Some rack equipment is too narrow to reach the two side ledges of its support frame. Three members across the frame carry it instead, and they also hold the sides at the right distance.

Requirements, measured from the frame's centre line and the ledges' underside:
- Hangs under the ledges on one M4 × 6 countersunk screw a side, at ±190 mm, driven from above. The screw first passes one or two sheets of 1.52 mm.
- Ledges reach from ±183 mm out to walls at ±223 mm.
- No nut: the installer can't reach underneath.
- Carries 82 N, a third of a 25 kg unit, spread over the middle 220 mm, without lasting bend.
- Another unit may be fitted below, so stay within 8 mm of depth.
- Dry indoor air.
- Yearly need: 9,000.

The moment at mid-span is 40.9 × (190 − 55) = 5,520 N mm. A flat 20 × 1.9 mm bar would see 459 MPa and stay bent. Turning down its edges makes a channel. DC01 steel yields at about 140 MPa, and a channel 6.5 mm high, with a second moment of about 161 mm⁴, would see 152 MPa: about 9% too much, so it could keep a slight bend. The brace is therefore 7.5 mm high (`BRACE_H`), still within the 8 mm allowed: the second moment is about 247 mm⁴ and the stress 114 MPa. Sag is about 1.5 mm.

The open side faces down, which gives the ledges and the equipment a flat top. At 400 mm long the brace overlaps each ledge by 17 mm.

Sheet of 1.9 mm is thin for an M4 thread. A collar extruded 1.2 mm below the web makes 3.1 mm of thread, and a 6 mm screw still engages about 3 mm through two ledges. The collar stays hidden between the legs.

At 9,000 a year a progressive die pays: it pierces, extrudes, taps and bends in one pass. Powder coat follows, with the threads masked.

The model, in CadQuery:

```python
"""Cross brace. A straight channel, open side down, with its top at z = 0 and a tapped collar near each end."""

import cadquery as cq

BEND_R = 1
INSIDE = 446  # between the frame's side walls
BRACE_THREAD = 4
BRACE_Y = 33
BRACE_L, BRACE_W, BRACE_H = 400, 20, 7.5
BRACE_T = 1.9  # 14 gauge
BRACE_SPAN = INSIDE - 2 * BRACE_Y
COLLAR_H = 1.2  # extruded and tapped M4

channel = (
    cq.Workplane("XY")
    .box(BRACE_L, BRACE_W, BRACE_H, centered=(True, True, False))
    .edges("|X and >Z")
    .fillet(BEND_R + BRACE_T)
    .translate((0, 0, -BRACE_H))
)
hollow = (
    cq.Workplane("XY")
    .box(BRACE_L, BRACE_W - 2 * BRACE_T, BRACE_H - BRACE_T, centered=(True, True, False))
    .edges("|X and >Z")
    .fillet(BEND_R)
    .translate((0, 0, -BRACE_H))
)
collars = (
    cq.Workplane("XY", origin=(0, 0, -BRACE_T))
    .rarray(BRACE_SPAN, 1, 2, 1)
    .circle((BRACE_THREAD + BRACE_T) / 2)
    .extrude(-COLLAR_H)
)
holes = (
    cq.Workplane("XY")
    .rarray(BRACE_SPAN, 1, 2, 1)
    .circle(BRACE_THREAD / 2)
    .extrude(-BRACE_H)
)

result = channel.cut(hollow).union(collars).cut(holes)
```
